Lead engineer's note on the roof of the scrub deck: it covers two brush rollers, keeps their spray in, and holds the deck together.

Datum: floor, and the front roller's axis. Both rollers are 150 mm in diameter, with axes 75 mm high and 190 mm apart. A grit bin stands behind them, from 288 to 393 mm behind the datum, 150 mm high. The deck's side plates have inner faces 816 mm apart. A 20 mm square spray bar hangs under the roof, 71 mm ahead of the datum; its 13 mm feed pipe comes up through the roof 150 mm right of centre.

The lift works on the deck's middle, 95 mm behind the datum, with up to 0.8 kN up or down. It does so through two upright ribs that run fore and aft along the roof. Detergent, water and flying grit are constant. 300 a year.

Detergent and grit would soon get under the paint of plain steel, so this is 304 stainless, 3 mm thick, cut by laser and bent twice into a shallow upturned trough. It is coated after the deck is welded.

The trough is 816 mm long and fits between the side plates. Its underside is at 165 mm: 15 mm above the bristles and the bin, and the spray bar still clears the front roller by 18 mm. The front flange passes 12 mm ahead of the roller, the rear one 8 mm behind the bin. Both reach down to 60 mm, low enough to catch spray.

The flanges are also the structure. A flat 3 mm sheet 494 mm wide would sag under 0.8 kN at its middle. The ribs carry that load fore and aft to the two flanges, which are 108 mm deep and stiff along the machine's width. The only hole is 13.5 mm, for the feed pipe.

The part in build123d (millimetres):

```python
"""Hood. The rollers turn against each other under it: they lift the grit between them, and the rear one throws it into the bin.

x points to the machine's left from its middle, y to the rear and z up from the floor; the front roller's axis is at y = 605."""

import math
from build123d import *

def outline(points, inset=0):
    """A polygon of (u, v) or (u, v, corner radius), anticlockwise or not, moved in by inset."""
    corners = [Vector(p[0], p[1]) for p in points]
    ways = [(b - a).normalized() for a, b in zip(corners, corners[1:] + corners[:1])]
    turn = math.copysign(1, sum(a.cross(b).Z for a, b in zip(corners, corners[1:] + corners[:1])))
    edges, ends = [], []
    for k, (corner, point) in enumerate(zip(corners, points)):
        a, b = ways[k - 1], ways[k]
        inward = Vector(0, 0, turn).cross(a + b) / (1 + a.dot(b))
        corner, convex = corner + inward * inset, math.copysign(1, a.cross(b).Z * turn)
        radius = max(point[2] - convex * inset, 0) if len(point) > 2 else 0
        half = math.radians(a.get_angle(b)) / 2
        start, end = corner - a * radius * math.tan(half), corner + b * radius * math.tan(half)
        if radius:
            edges.append(Edge.make_three_point_arc(start, corner + (b - a).normalized() * radius * (1 / math.cos(half) - 1), end))
        ends.append((start, end))
    edges += [Edge.make_line(a[1], b[0]) for a, b in zip(ends, ends[1:] + ends[:1]) if (a[1] - b[0]).length > 1e-6]
    face = Face(Wire(edges))
    return face if face.normal_at().Z > 0 else -face


CUT = Mode.SUBTRACT
BEND = 1.5  # inside radius of a bend, in thicknesses


def under(places, depth):
    return [place * Pos(0, 0, -depth) for place in places]


def extrude_on(plane, points, z0, z1, mode=Mode.ADD, inset=0):
    plane = Plane(plane) if isinstance(plane, Location) else plane
    extrude(plane.offset(z0) * outline(points, inset), z1 - z0, dir=plane.z_dir, mode=mode)


def extrude_x(points, x0, x1, mode=Mode.ADD, inset=0):
    extrude_on(Plane.YZ, points, x0, x1, mode, inset)


def rounds(places, diameter, z0, z1, mode=Mode.ADD):
    with Locations(*under(places, -z0)):
        Cylinder(diameter / 2, z1 - z0, align=(Align.CENTER, Align.CENTER, Align.MIN), mode=mode)


def drill(places, diameter, depth=60, above=0):
    rounds(places, diameter, -depth, above, CUT)


def bent(line, t):
    """The section of a bent sheet: one face runs along the line, and the metal lies to its left."""
    corners = [Vector(p[0], p[1]) for p in line]
    ways = [(b - a).normalized() for a, b in zip(corners, corners[1:])]
    near, far = [], []
    for point, corner, a, b in zip(line, corners, ways[:1] + ways, ways + ways[-1:]):
        other = corner + Vector(0, 0, t).cross(a + b) / (1 + a.dot(b))
        r, turn = point[2] if len(point) > 2 else BEND * t, a.cross(b).Z
        radii = [(r + t,), (r,)][:: 1 if turn > 0 else -1] if abs(turn) > 1e-9 else [(), ()]
        near.append((corner.X, corner.Y, *radii[0]))
        far.append((other.X, other.Y, *radii[1]))
    return near + far[::-1]


SHEET = 3
DECK_X = (408, 413)
HOOD_Y = (515, 1009)
HOOD_Z = 168
SPRAY_Y = 534
SPRAY_INLET_X = -150

with BuildPart() as hood:
    extrude_x(bent([(HOOD_Y[1], 60), (HOOD_Y[1], HOOD_Z), (HOOD_Y[0], HOOD_Z), (HOOD_Y[0], 60)], SHEET), -DECK_X[0], DECK_X[0])
    drill([Pos(SPRAY_INLET_X, SPRAY_Y, HOOD_Z)], 13.5)

result = hood.part
```
